A gearbox has to move across a carriage so that its pinion can be set against a rack: 1 mm towards it and 8 mm away from the working position. This part carries the gearbox and slides in a recess 120 mm wide, 14 deep and 186 long, whose walls take 1,800 N of thrust, 7.1 kN at a motor stall. From the gearbox's axis, with x towards the rack, the carriage has M5 threads at (±74, ±44) in the recess floor; the gearbox brings an 80 mm pilot 12 long, a 115 mm square flange and four M8 screws on a 130 mm circle at 45°, which reach 11 mm below the flange. Make 300 a year.

The side faces do the work, because the thrust goes through them into the recess. I make the plate 119.92 mm wide, for a nominal 0.08 of play, and hold each side face to ±0.02. At a stall, 7.1 kN on a face 172 x 12 mm is only 3.4 MPa, so 6061-T6 is ample.

The 12 mm thickness gives the M8 screws 11 mm of thread and takes the full pilot, while the top stays 2 mm below the carriage's deck. Everything is milled and bored from the top in one clamping, so the 80 H7 bore is true to the side faces; then the plate is faced to thickness.

Four slots, 5.5 mm wide, allow 9 mm of travel. They run 8 mm towards the rack from the screws and 1 mm the other way, so the plate can draw back. On the rack side just 1.25 mm of metal closes their ends, which carries no thrust.

The model, in build123d:

```python
"""Adjusting plate."""

import math
from build123d import *

CLEARANCE = {3: 3.4, 4: 4.5, 5: 5.5, 6: 6.6, 8: 9}
LEAD_IN = 0.5
RECESS_W = 120
LOCK_POINTS = [(sx * 74, sy * 44) for sy in (-1, 1) for sx in (-1, 1)]
DRAW_BACK, PUSH_IN = 8, 1  # how far the drive can be set away from and towards the rack
ADJUSTER_L, ADJUSTER_W, ADJUSTER_T = 172, RECESS_W - 0.08, 12  # the recess's walls back it against the thrust
FLANGE_CIRCLE = 130
PILOT_D = 80
UP = (Align.CENTER, Align.CENTER, Align.MIN)


def on_circle(diameter, count, start=0):
    return [(diameter / 2 * math.cos(a), diameter / 2 * math.sin(a)) for a in (math.radians(start + 360 * k / count) for k in range(count))]


FLANGE_POINTS = on_circle(FLANGE_CIRCLE, 4, 45)

with BuildPart() as plate:
    Box(ADJUSTER_L, ADJUSTER_W, ADJUSTER_T, align=UP)
    with Locations((0, 0, ADJUSTER_T)):  # H7 for the gearbox's pilot
        CounterSinkHole(PILOT_D / 2, PILOT_D / 2 + 2 * LEAD_IN, counter_sink_angle=90)
    with Locations(*FLANGE_POINTS):  # M8
        Hole(8 / 2)
    with BuildSketch():
        with Locations(*[(x + (DRAW_BACK - PUSH_IN) / 2, y) for x, y in LOCK_POINTS]):
            SlotCenterToCenter(DRAW_BACK + PUSH_IN, CLEARANCE[5])
    extrude(amount=ADJUSTER_T, mode=Mode.SUBTRACT)

result = plate.part
```
